For a gripper's 16 mm air cylinder at up to 8 bar, design the piston that drives a 6 mm rod 7 mm up and down, 1,500 a year. Taking its lower stop face as the datum: that face lands in a well 8 mm wide and 2 mm deep in the end cap, and its upper face meets a bush at 14.3 mm; the rod comes from above, with a 5.94 mm shank ending at 11.3 mm and an M4 stud 7 mm long; a magnet carrier 4.7 mm long with an 8 mm bore is pressed on from below, its lower face 2.5 mm up. It also carries a 13 x 1.5 mm O-ring and a slit bearing ring for a 2.5 x 1.55 mm groove, no air may leak through it, and it is screwed onto the rod from below, deep inside the bore.

Light, easily turned 6061-T6 will do, since the aluminium never runs on the bore: the lands are 15.7 mm, and the bearing ring keeps them off the wall. The two grooves and the rod's pilot are turned in one chucking, so they share an axis.

The O-ring groove is 13.35 mm in diameter, which squeezes the ring 12 per cent at most and keeps drag low. The bearing ring's groove, 12.9 mm, lies above it. A 6 mm pilot, 3 mm deep, centres the rod, and the M4 thread below is blind, so air has no path through.

The 8.04 mm stem takes the magnet carrier with a 0.04 mm press, up to the head. Below it, the foot is a 6 mm hexagon, 2.5 mm high. It passes through the carrier, fits the cap's well, serves as the lower stop and takes a socket driver up the bore.

CAD program (OpenSCAD, mm):

```openscad
// Piston. Origin under the foot, which stops on the cap; the head stops on the bush.

$fn = 96;
eps = 0.01;

PRESS = 0.04;  // press fits, added to the inner piece
LEAD_IN = 0.3;
DRILL_POINT = 140;
PITCH = 0.7;  // ISO metric coarse thread, M4
SINK = 4.5;  // countersink of the tapped hole
BORE_TOP = 26.8;
RECESS_DEPTH = 1.5;
STROKE = 7;
SEAL_GROOVE_W = 2;
ROD_D = 6;
LOW_M = 4;
BUSH_FLANGE_T = 0.8;
PISTON_D = 15.7;
PISTON_GROOVE_D = 13.35;
PISTON_LAND = 0.9;
WEAR_GROOVE_D = 12.9;  // for an ISO 10766 bearing ring
WEAR_GROOVE_W = 2.5;
FOOT_AF = 6;  // the piston's hexagon for a socket driver, and its turned blank
FOOT_D = 7;
FOOT_H = 2.5;
PILOT_DEPTH = 3;
PISTON_THREAD = 8.1;
PISTON_DRILL = 9.3;
MAGNET_H = 3;
MAGNET_PLAY = 0.2;
KEEPER_BORE = 8;
KEEPER_T = 1.5;
CAP_H = 4.2;
WELL_DEPTH = 2;
CLIP_T = 1;
BUSH_Z = BORE_TOP - BUSH_FLANGE_T;
CAP_Z = RECESS_DEPTH + CLIP_T;
PISTON_Z = CAP_Z + CAP_H - WELL_DEPTH + STROKE;
PISTON_L = BUSH_Z - PISTON_Z;
KEEPER_H = KEEPER_T + MAGNET_H + MAGNET_PLAY;
HEAD_Z = FOOT_H + KEEPER_H;
SEAL_Z = HEAD_Z + PISTON_LAND + SEAL_GROOVE_W / 2;
WEAR_Z = HEAD_Z + 2 * PISTON_LAND + SEAL_GROOVE_W + WEAR_GROOVE_W / 2;
PISTON_GROOVES = [
    [PISTON_GROOVE_D, SEAL_GROOVE_W, SEAL_Z],
    [WEAR_GROOVE_D, WEAR_GROOVE_W, WEAR_Z]
];
stem = KEEPER_BORE + PRESS;

function point_length(d) = d / 2 / tan(DRILL_POINT / 2);

// What a blind hole takes out, from z = 0 down: countersink, finished size, pilot and drill point.
module blind_hole(d, depth, pilot_d, pilot_depth, sink_d) {
    rotate_extrude()
        polygon([
            [0, -pilot_depth - point_length(pilot_d)],
            [pilot_d / 2, -pilot_depth],
            [pilot_d / 2, -depth],
            [d / 2, -depth],
            [d / 2, -(sink_d - d) / 2],
            [sink_d / 2, 0],
            [sink_d / 2, eps],
            [0, eps]
        ]);
}

module stem_and_head() {
    rotate_extrude()
        difference() {
            polygon([
                [0, FOOT_H],
                [stem / 2 - LEAD_IN, FOOT_H],
                [stem / 2, FOOT_H + LEAD_IN],
                [stem / 2, HEAD_Z],
                [PISTON_D / 2 - LEAD_IN, HEAD_Z],
                [PISTON_D / 2, HEAD_Z + LEAD_IN],
                [PISTON_D / 2, PISTON_L - LEAD_IN],
                [PISTON_D / 2 - LEAD_IN, PISTON_L],
                [0, PISTON_L]
            ]);
            for (g = PISTON_GROOVES)
                translate([g[0] / 2, g[2] - g[1] / 2])
                    square([PISTON_D - g[0], g[1]]);
        }
}

// Hexagon by which it is screwed onto the rod
module foot() {
    intersection() {
        rotate_extrude()
            polygon([
                [0, 0],
                [FOOT_D / 2 - LEAD_IN, 0],
                [FOOT_D / 2, LEAD_IN],
                [FOOT_D / 2, FOOT_H + eps],
                [0, FOOT_H + eps]
            ]);
        translate([0, 0, -1])
            cylinder(h = FOOT_H + 2, r = FOOT_AF / 2 / cos(30), $fn = 6);
    }
}

difference() {
    union() {
        stem_and_head();
        foot();
    }

    // Pilot and blind thread for the rod, so no air passes through the piston
    translate([0, 0, PISTON_L - PILOT_DEPTH]) {
        cylinder(h = PILOT_DEPTH + eps, d = ROD_D);
        blind_hole(LOW_M, PISTON_THREAD, LOW_M - PITCH, PISTON_DRILL, SINK);
    }
    translate([0, 0, PISTON_L - LEAD_IN])
        cylinder(h = LEAD_IN + eps, r1 = ROD_D / 2, r2 = ROD_D / 2 + LEAD_IN + eps);
}
```
